A servo motor's stator core is a 93 mm stack of these laminations, 5.2 million a year. It carries twelve coils, each of 56 turns of 0.5 mm wire on 0.25 mm paper, wound in place by a needle that needs a 1.5 mm lane between coils. Each coil's core takes 0.65 mWb at 300 Hz. Inside turns a rotor 34.5 mm across, which needs 0.5 mm of air all round. Outside, an aluminium housing bored to 63 ± 0.01 mm must still grip the stack after outgrowing it by 0.067 mm in the heat. A 3 mm dowel stands 1 mm into that bore and sets the stack's angle, in line with a coil. The insulators at the ends have four pegs of 1.76 mm, 90° apart at radius 28.4, also in line with coils.

At 300 Hz thin sheet pays, so it is 0.35 mm M270-35A, blanked in a progressive die. I keep the ring closed: it stays round under the housing's squeeze and needs no joining.

The outside is 63.1 mm. After the heat takes 0.067 and the tolerances 0.02, 0.013 mm of grip remains. The bore is 35.5, for the air gap.

Each tooth is 5 wide: 0.65 mWb over 5 x 91 mm of steel is 1.4 T. The rotor's eight poles set neighbouring teeth a third of a cycle apart, so the ring between them carries at most 1/√3 of a tooth's flux, 0.375 mWb. Behind the middle of a slot the ring has 2.7 mm, which makes 1.5 T: a little more than in the teeth, but still short of saturation. The slots open by 2.4 mm, which passes the needle, and their corners are rounded to 0.7.

The four peg holes, 1.7 mm for a press fit, and the dowel's notch, 3.1 wide, lie behind teeth. There they cut least into the ring's flux path.

The model, in build123d:

```python
"""Stator lamination."""

import math
from build123d import *

SHEET_T = 0.35
PUNCH_R = 0.25
STATOR_D, STATOR_BORE = 63, 35.5
SHRINK = 0.1  # bore and sheets each within 0.01; when the thermistor trips, the housing has given up 0.067, and the least fit holds 70 Nm
TEETH, FIRST_TOOTH = 12, 240
TOOTH_PITCH = 360 / TEETH
TOOTH_W, TIP_R, YOKE_R, SLOT_GAP, SLOT_R = 5, 19.1, 27.9, 2.4, 0.7
PEGS = 4
PEG_R = 28.4
PEG_HOLE = 1.7
NOTCH_ANGLE, NOTCH_W, NOTCH_DEEP = 270 - FIRST_TOOTH, 3.1, 1.2


def tan(angle):
    return math.tan(math.radians(angle))


def rounded(points):
    """A polygon; a third number on a point is that corner's radius."""
    with BuildSketch() as sk:
        Polygon(*[p[:2] for p in points], align=None)
        for p in points:
            if len(p) == 3:
                fillet(sk.vertices().sort_by_distance((p[0], p[1], 0))[0], p[2])
    return sk.sketch


def about_slot(points):
    """Both sides of a slot that lies along +x, from (along, across) points of the tooth before it."""
    half = math.radians(TOOTH_PITCH / 2)
    side = [(r * math.cos(half) + t * math.sin(half), t * math.cos(half) - r * math.sin(half), *rest) for r, t, *rest in points]
    return side + [(x, -y, *rest) for x, y, *rest in side[::-1] if abs(y) > 1e-6]


def slot_middle(r, off=0):
    """How far across the tooth the slot's middle line is at r, less off."""
    return r * tan(TOOTH_PITCH / 2) - off / math.cos(math.radians(TOOTH_PITCH / 2))


def slot_outline():
    inside = STATOR_BORE / 2 - 2
    return about_slot([(inside, slot_middle(inside, SLOT_GAP / 2), PUNCH_R), (TIP_R, slot_middle(TIP_R, SLOT_GAP / 2), PUNCH_R), (TIP_R, TOOTH_W / 2, SLOT_R),
                       (YOKE_R, TOOTH_W / 2, SLOT_R), (YOKE_R, slot_middle(YOKE_R), SLOT_R)])


def stator_notch():
    floor, side = STATOR_D / 2 - NOTCH_DEEP, NOTCH_W / 2
    return [(floor, -side, PUNCH_R), (floor + 2, -side, PUNCH_R), (floor + 2, side, PUNCH_R), (floor, side, PUNCH_R)]


slot, notch = rounded(slot_outline()), rounded(stator_notch())
with BuildPart() as sheet:
    with BuildSketch():
        Circle((STATOR_D + SHRINK) / 2)
        Circle(STATOR_BORE / 2, mode=Mode.SUBTRACT)
        with PolarLocations(0, TEETH, TOOTH_PITCH / 2):
            add(slot, mode=Mode.SUBTRACT)
        with PolarLocations(PEG_R, PEGS):
            Circle(PEG_HOLE / 2, mode=Mode.SUBTRACT)
        add(notch, rotation=NOTCH_ANGLE, mode=Mode.SUBTRACT)
    extrude(amount=SHEET_T)

result = sheet.part
```
